Close the underside of a small folding drone, 60,000 a year, for dry weather. Measured from the ground and the craft's middle, with the nose toward −y, it meets a frame 41 mm wide at z 13.2, from y −26 to 60, with 1.1 mm screw holes in bosses that end at (±17.3, −22.4, 13.2) and (±15.8, 56, 8.6) and 3.6 mm locating holes at (±23.2, 53.3); the frame's chin lies at z 28.8 ahead of y −26, where a camera gimbal sweeps a radius of 19 mm round (0, −46) above z 7, and of 16 mm below it. It must also keep two hinge seats at (±26, 44.5) from turning under 85 N mm, each by a 4.4 mm square key that reaches down to z 11.2, turned 60°, with a pin head 4 mm across and 1 mm high right under it; let a 5 mm lens at (0, 0) and a 10 mm sounder at (0, 43) look down; pass an 11 × 1 mm card through the −x flank at y 25.5, above z 10.4; and let out 1.2 W.

The cover needs many openings and pockets but carries little load, so it is one PC-ABS moulding with walls of mostly 1.0 mm, formed from above and below.

At the front it rises in two cheeks to z 28.6, just under the chin. They stand 38 mm apart, which leaves the gimbal its sweep. At the rear, ears reach out under the hinges. Each has a square pocket for the key and a round one below for the pin's head, and is cored out beside them to avoid a thick lump.

Four corner bosses carry sunk wells for the screw heads. Two 3.4 mm pegs enter the frame's holes and place the cover before the screws go in.

The card slot is open at the upper edge, so the core forms it without a slide. Sixteen slots of 10.5 × 2 mm let air through, and the two sensors look out of holes 0.5 mm larger than themselves.

CAD program (FreeCAD, mm):

```python
"""Belly cover."""

import math

import FreeCAD as App
import Part
from FreeCAD import Vector

WALL = 1.0
DRAFT, DEEP_DRAFT = 1.0, 0.6
CLEAR = 1.6
HEAD_ROOM = 3.1
WELL = 5.0
BELLY_Z = 5.0
BELLY_SEAM = 13.2
CHIN_Z = 28.8
HULL_X = 20.5
HULL_FRONT = -26.0
HULL_REAR = 60.0
TAIL_Y = 66.5
SILL_Y, CHEEK_Y, CHEEK_Z, CHEEK_T = -29.3, -33.2, CHIN_Z - 0.2, 1.5  # of the gimbal's recess
OPENING = 120
PLAY = 0.2
REAR_HINGE = (26, 44.5, 13.4)  # x, y and the underside of the knuckle
REAR_EAR = [(19.8, 32.5), (31, 41.5, 2), (31, 54.6, 1), (27, 54.8, 2), (19.8, 59.5)]
LOWER_EAR_Z = 8.8
POST = (23.2, 53.3)
PIN_HEAD = (4.0, 1.0)
CAM_D = 7.4
KEY = 4.4
KEY_DEPTH = 2.0
PIN_FROM = -PLAY - KEY_DEPTH
BOARD_T = 1.0
MAIN_Z = 9.4
BELLY_SCREWS = [(17.3, -22.4, BELLY_SEAM), (15.8, 56, 8.6)]  # x, y, foot of the frame's boss
FLOW_EYE, SONAR, CARD_Y = (0, 0, 5.0), (0, 43, 10.0), 25.5  # x, y, diameter


def slope(degrees):
    return math.tan(math.radians(degrees))


def pairs(places):
    """Each place on the left and on the right."""
    return [(side * p[0], *p[1:]) for p in places for side in (1, -1)]


def rectangle(x0, x1, y0, y1, r=0):
    return [(x0, y0, r), (x1, y0, r), (x1, y1, r), (x0, y1, r)]


def moved_in(corners, inset):
    """The corners of an outline that lies further in, each with +1 if it is an outside corner."""
    points = [Vector(c[0], c[1], 0) for c in corners]
    hand = math.copysign(1, sum(a.cross(b).z for a, b in zip(points, points[1:] + points[:1])))
    out = []
    for a, b, c in zip(points[-1:] + points[:-1], points, points[1:] + points[:1]):
        u, v = (Vector(0, 0, hand).cross(w.normalize()) for w in (b - a, c - b))
        out.append((b + (u + v) * (inset / (1 + u.dot(v))), math.copysign(1, u.cross(v).z * hand)))
    return out


def outline(corners, z=0.0, inset=0.0):
    """A closed wire through corners (x, y) or (x, y, radius)."""
    moved = moved_in(corners, inset)
    points, ends = [p + Vector(0, 0, z) for p, _ in moved], []
    for k, (b, corner) in enumerate(zip(points, corners)):
        if corner[2:] and corner[2]:
            u, v = (b - points[k - 1]).normalize(), (points[(k + 1) % len(points)] - b).normalize()
            turn = u.getAngle(v)
            run = max(corner[2] - inset * moved[k][1], 0.1) * math.tan(turn / 2)
            middle = b + (v - u).normalize() * (run * math.tan(turn / 4))
            ends.append((b - u * run, middle, b + v * run))
        else:
            ends.append((b, None, b))
    edges = []
    for (start, middle, end), after in zip(ends, ends[1:] + ends[:1]):
        if middle is not None:
            edges.append(Part.Arc(start, middle, end).toShape())
        edges.append(Part.LineSegment(end, after[0]).toShape())
    return Part.Wire(edges)


def stack(corners, *levels):
    """A solid of one outline through levels (z, inset)."""
    return Part.makeLoft([outline(corners, z, inset) for z, inset in levels], True, True)


def drafted(corners, z0, z1, inset=0.0, draft=DRAFT):
    """A prism that has its size at z0 and narrows toward z1."""
    return stack(corners, (z0, inset), (z1, inset + abs(z1 - z0) * slope(draft)))


def along_x(profile, x0, x1):
    """A prism from a profile of (y, z)."""
    points = [Vector(x0, y, z) for y, z in profile]
    return Part.Face(Part.makePolygon(points + points[:1])).extrude(Vector(x1 - x0, 0, 0))


def rod(x, y, *levels):
    """A round solid through levels (z, diameter)."""
    profile = [(0, levels[0][0]), *((d / 2, z) for z, d in levels), (0, levels[-1][0])]
    points = [Vector(x + r, y, z) for r, z in profile]
    return Part.Face(Part.makePolygon(points + points[:1])).revolve(Vector(x, y, 0), Vector(0, 0, 1), 360)


def peg(x, y, root, tip, d, draft=DRAFT):
    """A drafted boss or core pin that is d across at its tip."""
    return rod(x, y, (root, d + 2 * abs(tip - root) * slope(draft)), (tip, d))


def screw_well(x, y, mouth, seat, end):
    """Room for a screw's head from mouth to seat, and for its shank on to end."""
    return rod(x, y, (mouth, HEAD_ROOM + 2 * abs(seat - mouth) * slope(DEEP_DRAFT)), (seat, HEAD_ROOM), (seat, CLEAR), (end, CLEAR))


def both(*solids):
    """The solids and their mirror images on the right side."""
    return [*solids, *(s.mirror(Vector(0, 0, 0), Vector(1, 0, 0)) for s in solids)]


def at_hinge(side):
    """Where the cam seat of a hinge stands, on the left (1) or on the right (-1)."""
    x, y, z = REAR_HINGE
    return App.Placement(Vector(side * x, y, z), App.Rotation(Vector(0, 0, 1), side * OPENING / 2))


def cam_socket(side):
    """The square pocket in a cover that takes a cam seat's key, with round room for the pin's head; its lead-in turns the seat into line."""
    key = stack(rectangle(-KEY / 2, KEY / 2, -KEY / 2, KEY / 2, 0.8), (PIN_FROM - 0.3, -0.03), (-PLAY - 0.45, -0.06), (-PLAY, -0.5))
    key = key.fuse(peg(0, 0, PIN_FROM, PIN_FROM - PIN_HEAD[1] - 0.3, PIN_HEAD[0] + 0.3))
    seat = rod(0, 0, (-PLAY - 0.1, CAM_D + 0.4), (0, CAM_D + 0.5))
    return [s.transformed(at_hinge(side).toMatrix()) for s in (key, seat)]


def hull_plan(front=HULL_FRONT):
    return rectangle(-HULL_X, HULL_X, front, HULL_REAR, 0.6)


def belly_room(inset):
    """The room that lies inset within the belly's chamfered tub."""
    return stack(hull_plan(), (BELLY_Z + inset, 2.3 + 0.45 * inset), (BELLY_Z + 2 + 0.45 * inset, 0.28 + inset), (BELLY_SEAM + inset, 0.17 + inset))


def belly_openings():
    """For the downward sensors and the cooling air."""
    eyes = [peg(x, y, BELLY_Z - 1, BELLY_Z + 2, d + 0.5) for x, y, d in (FLOW_EYE, SONAR)]
    return eyes + both(*(drafted(rectangle(2.5, 13, y, y + 2, 0.9), BELLY_Z - 1, BELLY_Z + 2) for y in (-19, -15, 10, 14, 18, 22, 26, 30)))


def gimbal_recess(front=-40.0):
    return drafted(rectangle(-HULL_X + CHEEK_T, HULL_X - CHEEK_T, front, HULL_FRONT + 0.35), CHIN_Z + 1, BELLY_Z + 1.2, 0, DEEP_DRAFT)


def card_slot():
    """For a microSD card, 11 x 1."""
    return drafted(rectangle(-HULL_X - 1, -HULL_X + 2, CARD_Y - 6.2, CARD_Y + 6.2), BELLY_SEAM + 1, MAIN_Z + BOARD_T)


belly = stack(hull_plan(CHEEK_Y - 4), (BELLY_Z, 2.3), (BELLY_Z + 2, 0.28), (BELLY_SEAM, 0.17), (CHIN_Z, 0.02))
belly = belly.common(along_x([(SILL_Y + 0.3, BELLY_Z - 1), (TAIL_Y, BELLY_Z - 1), (TAIL_Y, BELLY_SEAM), (HULL_FRONT + 0.05, BELLY_SEAM),
                              (HULL_FRONT - 0.2, CHEEK_Z), (CHEEK_Y, CHEEK_Z), (SILL_Y - 1.9, 16)], -30, 30))
belly = belly.cut(gimbal_recess())
ear = [(HULL_X - 3, REAR_EAR[0][1]), *REAR_EAR, (HULL_X - 3, REAR_EAR[-1][1])]
belly = belly.fuse(both(stack(ear, (LOWER_EAR_Z, 0.9), (LOWER_EAR_Z + 2, 0.2), (BELLY_SEAM, 0.14))))
belly = belly.cut(belly_room(WALL))
for x, y, z in BELLY_SCREWS:  # a boss in each corner
    way, r = math.copysign(1, y), WELL / 2
    corner = [(x - r, y - way * r, r - 0.3), (HULL_X, y - way * r), (HULL_X, y + way * 5), (x - r, y + way * 5)]
    belly = belly.fuse(both(drafted(corner, z, BELLY_Z, 0, -DRAFT).common(belly_room(WALL / 2)).Solids[0]))
belly = belly.cut([screw_well(x, y, BELLY_Z - 1, z - 1.2, z + 1) for x, y, z in pairs(BELLY_SCREWS)])
belly = belly.cut(both(drafted([(25.6, 49.6), (29.7, 47.6), (29.7, 53.4, 0.5), (25.9, 53.5, 0.5)], BELLY_SEAM + 1, LOWER_EAR_Z + 1.3)))  # cores out the ears
belly = belly.fuse([rod(x, y, (BELLY_SEAM - 0.5, 3.45), (BELLY_SEAM + 1, 3.4), (BELLY_SEAM + 1.4, 2.7)) for x, y in pairs([POST])])  # pegs that locate it
belly = belly.cut([*cam_socket(1), *cam_socket(-1)])
belly = belly.cut(both(peg(*POST, LOWER_EAR_Z - 1, BELLY_SEAM - 1.2, 3.0), peg(22.6, 39.4, LOWER_EAR_Z - 1, BELLY_SEAM - 1.2, 2.6)))
belly = belly.cut([*belly_openings(), card_slot()])

result = belly.removeSplitter()
Part.show(result)
```
